Two leaf chains lift a stacker's carriage, and each ends in an M12 anchor bolt. This part holds the bolt to the upright steel plate at the back of the carriage.

Datum: the plate's rear face and the bolt's vertical axis.

- The axis is 42.5 mm from the plate.
- The bolt is adjusted by nuts above and below, to level the forks. Its thread runs from 22 mm above the part's upper face to 36 mm below it, and each nut is 10.8 mm high.
- The chain pulls up with 7.4 kN.
- A fixed lift cylinder, 69 mm in diameter, passes close by as the carriage travels. Its axis is 94 mm from the plate and 42 mm to one side.
- On the other side a rib stands 35.5 mm from the bolt's axis.
- Left and right are mirrored. 600 a year in all.

The chain bends the lug about its joint with the plate: 7,400 N x 42.5 mm = 315 N m. With 19.05 mm plate and a 68 mm wide root, that gives 77 MPa, which is modest for S355 and its weld. Lug and two nuts take 41 mm of the bolt's thread and leave some for adjustment.

The root is as wide as the rib allows, 34 mm each side of the axis. Carried straight out at that width, the free corner would pass the cylinder with under 1 mm to spare. So the lug tapers to 36 mm at its end, with 12 mm corners, and clears it by more than 7 mm.

A 13.5 mm hole takes the bolt. The shape is symmetrical, so one laser-cut piece serves left and right, and it needs only drilling before it is welded on.

The part in CadQuery (millimetres):

```python
"""Chain lug. The origin lies on the bolt's axis, at the lug's lower face, with z up; the plate's rear face is at y = 42.5."""

import cadquery as cq

PL12 = 19.05
CLEAR = {3: 3.4, 4: 4.5, 5: 5.5, 6: 6.6, 8: 9, 10: 11, 12: 13.5}  # clearance holes, ISO 273
CARRIAGE_Y = 389
RAM_Y = 295
SHEAVE_D = 88
CHAIN_H = 15
CHAIN_R = (SHEAVE_D + CHAIN_H) / 2


def make_chain_lug():
    y = CARRIAGE_Y - RAM_Y - CHAIN_R
    return (
        cq.Workplane("XY")
        .polyline([(-18, -17), (18, -17), (34, y), (-34, y)])
        .close()
        .extrude(PL12)
        .edges("|Z")
        .edges("<Y")
        .fillet(12)
        .faces(">Z")
        .workplane(origin=(0, 0, 0))
        .hole(CLEAR[12])
    )


result = make_chain_lug()
```
